Rear housing for a robot's touchscreen, 120 a year. Datum: the middle of the front rim's lower edge; x to the visitor's right, y up, depth backward.

- The glass and trim in front measure 484 × 338 mm.
- Four M4 standoffs for the housing end 43.5 mm deep, at x ±170, y 75 and 295.
- Four steel posts, 7.1 mm across, on a 100 mm square about x 0, y 135, must pass through and end 46.5 mm deep. They carry the screen, so the housing must not be clamped under them.
- A 50 mm fan (47 mm bore, 25 mm hub) at x −138, y 195 reaches 41 mm deep and needs hall air. It cools 15 W.
- A 20 mm panel socket sits at x −72, y 46.
- Two loudspeakers at x ±135 sound downward, centred 23 mm deep.

Fingers must stay out.

A shallow tub with one open side suits vacuum forming, and 120 a year suits its cheap tool. The ABS is 2.5 mm thick at the sides and 2 mm on the back, where the sheet thins most.

The rim is 486 × 340 mm, 1 mm beyond the glass all round. The sides slope in by 16 mm over the 45.5 mm depth, about 19 degrees, so the tub leaves its tool easily.

The back rests on the four standoffs. The steel posts pass through 8.5 mm holes and stand 1 mm proud, so they clamp no plastic.

All air slots are 4 × 46 mm, too narrow for a finger. Seven over the fan open 1,260 mm². About 740 mm² of that lies straight over the ring between its hub and bore, and the rest feeds the ring through the 2.5 mm gap between back and fan. The 15 W warm 5 m³/h of air by 9 °C, and that much passes even 740 mm² at 1.9 m/s, so the seven suffice. Twenty-eight along the top let the warm air out. The lower edge has fourteen 4.5 mm holes under each loudspeaker.

Left open all round, the gap between back and fan would be about 500 mm², and the fan would also draw in warm air from inside the housing. So a soft foam frame, 4 mm thick, 47 mm square inside and 60 mm outside, is stuck to the inside of the back round the seven slots. It laps the fan's edge by 1.5 mm, which squeezes it to 2.5 mm.

The model, in FreeCAD:

```python
"""Screen case. z points forward, out of the glass, so depth runs along -z."""

import math
import FreeCAD as App
import Part
from FreeCAD import Vector

SIDES = (1, -1)
SCREEN_W = 486
SCREEN_H = 340
SCREEN_R = 9
SCREEN_D, SCREEN_TAPER, SCREEN_ROUND, CASE_WALL, CASE_FLOOR = 45.5, 16, 10, 2.5, 2  # the case's back thins most in forming
CLEAR = {3: 3.4, 4: 4.5, 5: 5.5, 6: 6.6, 8: 8.4, 10: 11}  # clearance holes
SOCKET_PLAY = 0.2
VESA = 100
VESA_Y = 135
VESA_CLEAR = 8.5
CASE_SCREWS, CASE_SCREW_Y = (340, 220), 185
PC_AT = (-138, 195)
CASE_WAY, VENT, VENT_PITCH = (-72, 46), (4, 46), 7
VENT_ROWS = [(PC_AT, 7), *[((s * 100, 284), 14) for s in SIDES]]  # middle and count: the inlet over the fan, inside a foam frame that isn't drawn, and two outlets along the top
LOOM_SOCKET_D = 20
SPEAKER_X = 135
PORT_D, PORTS, PORT_PITCH, PORT_DEPTHS = 4.5, 7, 8, (18, 27)
UP = Vector(0, 0, 1)


def grid(dx, dy, x=0, y=0):
    return [Vector(x + i * dx / 2, y + j * dy / 2, -SCREEN_D) for i in SIDES for j in SIDES]


def holes(places, d, reach, axis=UP):
    """Round holes along `axis` at these places, `reach` to either side of them."""
    axis = Vector(axis).normalize()
    return [Part.makeCylinder(d / 2, 2 * reach, at - axis * reach, axis) for at in places]


def outline(arcs):
    """A closed wire of these arcs, in order, with straight lines between them."""
    edges = []
    for k, arc in enumerate(arcs):
        edges += [Part.makeLine(arcs[k - 1].Vertexes[-1].Point, arc.Vertexes[0].Point), arc]
    return Part.Wire(edges)


def rounded_rectangle(w, h, r, z):
    corners = [(1, 1), (-1, 1), (-1, -1), (1, -1)]
    return outline([
        Part.makeCircle(r, Vector(i * (w / 2 - r), SCREEN_H / 2 + j * (h / 2 - r), z), UP, 90 * k, 90 * k + 90)
        for k, (i, j) in enumerate(corners)
    ])


def vent(x, y):
    """A slot along y, through the case's floor."""
    w, length = VENT
    z = -SCREEN_D - CASE_WALL
    ends = [
        Part.makeCircle(w / 2, Vector(x, y + (length - w) / 2, z), UP, 0, 180),
        Part.makeCircle(w / 2, Vector(x, y - (length - w) / 2, z), UP, 180, 360),
    ]
    return Part.Face(outline(ends)).extrude(Vector(0, 0, 3 * CASE_WALL))


def tub(inward=0, past=0):
    """The screen case as a solid, shrunk by `inward`, and run on `past` its rim."""
    slope = SCREEN_TAPER / SCREEN_D
    bottom = inward * CASE_FLOOR / CASE_WALL - SCREEN_D
    sections = []
    for z in (past, bottom):
        less = inward * math.hypot(1, slope) - z * slope
        sections.append(rounded_rectangle(SCREEN_W - 2 * less, SCREEN_H - 2 * less, SCREEN_R - inward - z * 0.25, z))
    part = Part.makeLoft(sections, True)
    return part.makeFillet(SCREEN_ROUND - inward, [e for e in part.Edges if e.CenterOfMass.z < bottom + 0.01])


VESA_HOLES = grid(VESA, VESA, 0, VESA_Y)
VENT_PLACES = [(x + (k - (count - 1) / 2) * VENT_PITCH, y) for (x, y), count in VENT_ROWS for k in range(count)]
CASE_HOLES = grid(*CASE_SCREWS, 0, CASE_SCREW_Y)
SOUND_PORTS = [
    Vector(s * SPEAKER_X + (k - (PORTS - 1) / 2) * PORT_PITCH, depth * SCREEN_TAPER / SCREEN_D, -depth)
    for s in SIDES for depth in PORT_DEPTHS for k in range(PORTS)
]

case = tub().cut(tub(CASE_WALL, 1))
cuts = [vent(x, y) for x, y in VENT_PLACES]
cuts += holes([Vector(*CASE_WAY, -SCREEN_D)], LOOM_SOCKET_D + SOCKET_PLAY, 2 * CASE_WALL)
cuts += holes(VESA_HOLES, VESA_CLEAR, 2 * CASE_WALL)
cuts += holes(CASE_HOLES, CLEAR[4], 2 * CASE_WALL)
cuts += holes(SOUND_PORTS, PORT_D, 2 * CASE_WALL, Vector(0, -SCREEN_D, -SCREEN_TAPER))

result = case.cut(cuts)
Part.show(result)
```
